- One layer of a stepper motor's stator, which is 121 mm long and carries flux and windings. All positions are from the shaft axis.
- Rotor: 48.8 mm across, 50 equal teeth, also built of sheets; air gap 0.1 mm, once the rotor is ground and the wound stator's bore honed. Two phases must give 200 steps a turn.
- Windings: eight coils of 31 turns, wire 0.95 mm over the enamel, laid in place by a needle 2.2 mm wide. Insulation takes 0.275 mm on each slot wall.
- End covers, or bells: 85.85 mm square, corners cut back to 29 mm from both centrelines for mounting screws. Each is centred in the stator's bore by a 48.97 mm spigot.
- Four M4 clamping screws pass through at (39, 25) mm and every 90°.
- Flux alternates at up to 1,250 Hz. The winding runs near 100 °C.
- 4,820,000 a year.

Fifty rotor teeth mean a pitch of 7.2°. Eight poles at 45° are 6.25 pitches apart, so neighbours differ by a quarter pitch, which is one step. Each pole carries six teeth, parted by gaps 1.9 mm wide and, once the bore is honed, 1.1 mm deep.

The sheet is 0.5 mm M400-50A, stamped in a progressive die, and the rotor's sheet comes out of the bore. Stamped at its honed size of 49 mm, the bore would leave nothing to hone and a ring only 0.1 mm wide between it and the rotor. So it is stamped at 48.9 mm: one cut parts the two sheets, with 0.05 mm a side to hone and to grind. The rotor's sheets and the stack's first sheet need the same 48.9 mm, which is asked of their designers. Poles are 11 mm wide. The yoke takes half a pole's flux each way, and is 5.0 mm at its thinnest. Slot mouths of 2.7 mm let the needle through with 0.25 mm a side.

Four ramped tabs, 4 × 1.5 mm and 0.3 mm deep, lock each sheet into the one before. The stack's first sheet is a separate part, pierced for the second one's tabs, so that the stack's end is flat. They sit in the yoke's corners, beside the main flux path. The 4.5 mm screw holes leave 1.7 mm of steel outside them. Each outer face also has two shallow grooves.

CAD program (CadQuery, mm):

```python
"""Stator sheet."""

import math
import cadquery as cq

FRAME = 85.85
RELIEF_AT = 29  # the corner reliefs, which clear the mounting bolts, begin here
RELIEF_EDGE_R = 3.5
RELIEF_ROOT_R = 6
HALF = FRAME / 2
TIE_AT = (39, 25)
TIE_CLEAR_D = 4.5
BORE_D = 49  # of the stator, once honed; each bell's spigot is centred in it
HONE_STOCK = 0.05  # a side: the bore is stamped smaller by this, in the cut that parts the rotor's sheet
SHEET_T = 0.5
POLES = 8
POLE_W = 11
POLE_TEETH = 6
SHOE_BACK = 26.9
YOKE_APOTHEM = 37.9
SLOT_MOUTH = 2.7
SLOT_R = 0.6
TOOTH_GAP = 1.9
TOOTH_DEPTH = 1.1
GROOVE_AT = 17.5
GROOVE_W = 2.5
GROOVE_FLOOR = 1.7
GROOVE_DEPTH = 0.2
LOCK_L = 4  # interlocks: ramped tabs, sheared along both sides, which the die clinches into the sheet before
LOCK_W = 1.5
LOCK_H = 0.3
STATOR_LOCK_AT = (38, -25)  # in the yoke's corners, beside the flux's way
POLE_PITCH = 360 / POLES
ROTOR_TEETH = 50
TOOTH_PITCH = 360 / ROTOR_TEETH


def turned(point, degrees):
    """A point of the cross section, turned about the shaft; what follows x and y is kept."""
    x, y, *rest = point
    c, s = math.cos(math.radians(degrees)), math.sin(math.radians(degrees))
    return (x * c - y * s, x * s + y * c, *rest)


def four(point):
    return [turned(point, 90 * k) for k in range(4)]


def rounded_polygon(corners):
    """A plate, as thick as the sheet, through corners (x, y, radius)."""
    plate = cq.Workplane("XY").polyline([c[:2] for c in corners]).close().extrude(SHEET_T)
    for r in sorted({c[2] for c in corners} - {0}):
        points = [c[:2] for c in corners if c[2] == r]
        plate = (
            plate.edges("|Z")
            .filter(lambda e: any(math.dist(p, (e.Center().x, e.Center().y)) < 1e-5 for p in points))
            .fillet(r)
        )
    return plate


def body_corners():
    """The square with four corner reliefs that the stack and both bells share."""
    groove = [(HALF, GROOVE_AT - GROOVE_W / 2, 0), (HALF - GROOVE_DEPTH, GROOVE_AT - GROOVE_FLOOR / 2, 0),
              (HALF - GROOVE_DEPTH, GROOVE_AT + GROOVE_FLOOR / 2, 0), (HALF, GROOVE_AT + GROOVE_W / 2, 0)]
    eighth = groove + [(HALF, RELIEF_AT, RELIEF_EDGE_R)]
    quarter = eighth + [(RELIEF_AT, RELIEF_AT, RELIEF_ROOT_R)] + [(y, x, r) for x, y, r in reversed(eighth)]
    return [turned(corner, 90 * k) for k in range(4) for corner in quarter]


def across_slot(corners):
    """Corners beside the pole on x, and then their mirror images beside the next pole."""
    return corners + [turned((x, -y, r), POLE_PITCH) for x, y, r in reversed(corners)]


def slot_corners():
    """The winding slot between the pole on x and the next one."""
    middle = math.tan(math.pi / POLES)
    flanks = across_slot([(SHOE_BACK, POLE_W / 2, SLOT_R), (YOKE_APOTHEM, POLE_W / 2, SLOT_R)])
    return [(SHOE_BACK, SHOE_BACK * middle, 0), *flanks[:2], (YOKE_APOTHEM, YOKE_APOTHEM * middle, SLOT_R), *flanks[2:]]


sheet = rounded_polygon(body_corners())
sheet = sheet.cut(cq.Workplane("XY").circle(BORE_D / 2 - HONE_STOCK).extrude(SHEET_T))

# Round-bottomed gaps between teeth
for t in range(1, POLE_TEETH):
    gaps = (
        cq.Workplane("XY")
        .polarArray(BORE_D / 2 + (TOOTH_DEPTH - TOOTH_GAP) / 2, (t - POLE_TEETH / 2) * TOOTH_PITCH, 360, POLES)
        .slot2D(TOOTH_DEPTH + TOOTH_GAP, TOOTH_GAP)
        .extrude(SHEET_T)
    )
    sheet = sheet.cut(gaps)

slot = rounded_polygon(slot_corners())
for k in range(POLES):
    sheet = sheet.cut(slot.rotate((0, 0, 0), (0, 0, 1), k * POLE_PITCH))

mouths = (
    cq.Workplane("XY")
    .polarArray(SHOE_BACK, POLE_PITCH / 2, 360, POLES)
    .rect(POLE_W, SLOT_MOUTH)
    .extrude(SHEET_T)
)
ties = cq.Workplane("XY").pushPoints(four(TIE_AT)).circle(TIE_CLEAR_D / 2).extrude(SHEET_T)
sheet = sheet.cut(mouths).cut(ties)

tab = (
    cq.Workplane("XZ")
    .polyline([(-LOCK_L / 2, 0), (LOCK_H - LOCK_L / 2, -LOCK_H), (LOCK_L / 2 - LOCK_H, -LOCK_H), (LOCK_L / 2, 0)])
    .close()
    .extrude(LOCK_W / 2, both=True)
)
for x, y in four(STATOR_LOCK_AT):
    sheet = sheet.union(tab.translate((x, y, 0))).cut(tab.translate((x, y, SHEET_T)))

result = sheet
```
